A robot's lift-off lid is held by one wood screw at each side, and each screw needs something solid to bite in, because the 5 mm boards around it are too thin. The piece is glued into a seat 14.2 mm square and 1.5 mm deep in the shelf below. Heights count from the seat's floor. The screw, 2.5 mm thick, comes in level at 12.5 mm, on the seat's centre line, and reaches 10.75 mm into the piece. The lid's side wall slides down past that same face with only 0.25 mm to spare. A screw head under the lid hangs down to 20.2 mm. Lifting the robot by its head puts about 1 N on each screw, a hand leaning on the head's back edge about 3 N, and the lid will come off many times for lessons. The shop needs 100 a year.

Repeated screwing decides the material: beech holds a thread in so small a piece, and it comes as strip that only needs sawing and one drilled hole.

The block is 14 mm square, 0.1 mm a side smaller than its seat, which leaves room for glue. At 18 mm high it keeps 5.5 mm of wood above the screw's axis and still passes 2.2 mm under the screw head in the lid.

The grain runs level, along the lid's side wall. The screw therefore enters across the grain, where it holds better than in end grain. Its pilot hole is 1.7 mm wide and 11.5 mm deep, a little deeper than the screw reaches, so the point doesn't wedge the block apart.

With 0.25 mm to spare, a square top edge would catch the descending wall. A 1 mm bevel along that edge guides it past, and it can be cut on the strip before the blocks are sawn off.

The part in build123d (millimetres):

```python
"""Lid block. The grain runs along y; the lid's side slides down over the bevel and is screwed to the face at x = 0."""

from build123d import *

PLY = 5
BASE_H = 28
MIDDLE_H = 28
UPPER_H = 22
MIDDLE_Z = BASE_H + PLY
SHELF_Z = MIDDLE_Z + MIDDLE_H
UPPER_Z = SHELF_Z + PLY
PILOT_D = 1.7
PILOT_DEPTH = 11.5
LID_HOLE = (0, UPPER_H / 2)
LID_SCREW_Z = UPPER_Z + LID_HOLE[1]
BLOCK = 14
LID_BLOCK_H = 18
LID_BLOCK_LEAD = 1
SEAT_DEPTH = 1.5
SEAT_Z = UPPER_Z - SEAT_DEPTH
LID_SCREW_RISE = LID_SCREW_Z - SEAT_Z

with BuildPart() as block:
    with BuildSketch(Plane.XZ) as section:
        Rectangle(BLOCK, LID_BLOCK_H, align=(Align.MAX, Align.MIN))
        chamfer(section.vertices().group_by(Axis.Y)[-1].sort_by(Axis.X)[-1], LID_BLOCK_LEAD)
    extrude(amount=BLOCK / 2, both=True)
    with Locations(Plane.YZ.shift_origin((0, 0, LID_SCREW_RISE))):
        Hole(PILOT_D / 2, PILOT_DEPTH)

result = block.part
```
